Design the bracket that fixes an electrical box to an outside wall. One sits near each corner of the box's flat back. Sizes run sideways from the axis of the screw that holds it to the box.

- That screw is an M5 x 10 with a pan head 9.5 mm across and 3.7 mm high. It goes into an insert 8 mm long, flush with the back.
- The wall screw is 5 mm thick and is driven from the front, past the box's rim, which reaches 20.5 mm out.
- Nothing may reach further out than 51 mm, or stand more than 19 mm behind the back.
- Cables leave the box downward, so the bracket points to the side.
- The box weighs up to 2 kg. While it is being put up, one bracket may have to take all of that, 20 N in any direction.
- It has to last outdoors without care.
- We need 120,000 a year.

The box's own screw heads stand between its back and the wall, so a flat strap would rock on them. I crank the strip by 5 mm. The wall face then lies 7 mm behind the box and the screw's head ends at 2 + 3.7 = 5.7 mm, which leaves 1.3 mm.

The wall hole is 30 mm from the box's screw, 9.5 mm outside the rim, so a screwdriver has a straight run. The end reaches 37 mm out, well inside the limit.

The part is blanked from 2 mm stainless strip, 14 mm wide, and bent to inner radii of 2 mm. Cut edges stay bare, and stainless steel 304 stands that outdoors. With 2 mm under its head, the M5 x 10 screw fills the insert's 8 mm. If one foot takes 20 N square to the wall, the section beside the box's hole sees 20 x 30 / (8.5 x 2² / 6) = 106 MPa, about half the steel's proof stress.

Both holes are 5.5 mm, and the corners are rounded to 4 mm.

The part in CadQuery (millimetres):

```python
"""Wall foot."""

import math

import cadquery as cq

FOOT_W, FOOT_T, FOOT_R, FOOT_STEP, FOOT_REACH, FOOT_HOLE = 14, 2, 4, 5, 30, 5.5  # wall feet


def foot_section():
    """The foot is cranked over its screw's head, so that it lies flat on the wall."""
    crank = FOOT_REACH * 0.4
    mitre = FOOT_T / 2 * math.tan(math.radians(45 / 2))
    inner = [(crank - mitre, FOOT_T), (crank + FOOT_STEP + mitre, FOOT_STEP)]
    outer = [(crank + mitre, 0), (crank + FOOT_STEP - mitre, FOOT_STEP + FOOT_T)]
    start, end = -FOOT_W / 2, FOOT_REACH + FOOT_W / 2
    points = [
        (start, 0),
        outer[0],
        inner[1],
        (end, FOOT_STEP),
        (end, FOOT_STEP + FOOT_T),
        outer[1],
        inner[0],
        (start, FOOT_T),
    ]
    return points, inner, outer


def bend(body, corners, radius):
    """Round the edges across the strip at the given corners of its section."""
    a, b = [cq.selectors.NearestToPointSelector((x, 0, z)) for x, z in corners]
    return body.edges(a + b).fillet(radius)


points, inner, outer = foot_section()

foot = cq.Workplane("XZ").polyline(points).close().extrude(FOOT_W / 2, both=True)
foot = bend(foot, inner, FOOT_T)
foot = bend(foot, outer, 2 * FOOT_T)
foot = (
    foot.edges("|Z")
    .fillet(FOOT_R)
    .faces(">Z")
    .workplane(origin=(0, 0, 0))
    .pushPoints([(0, 0), (FOOT_REACH, 0)])
    .hole(FOOT_HOLE)
)

result = foot
```
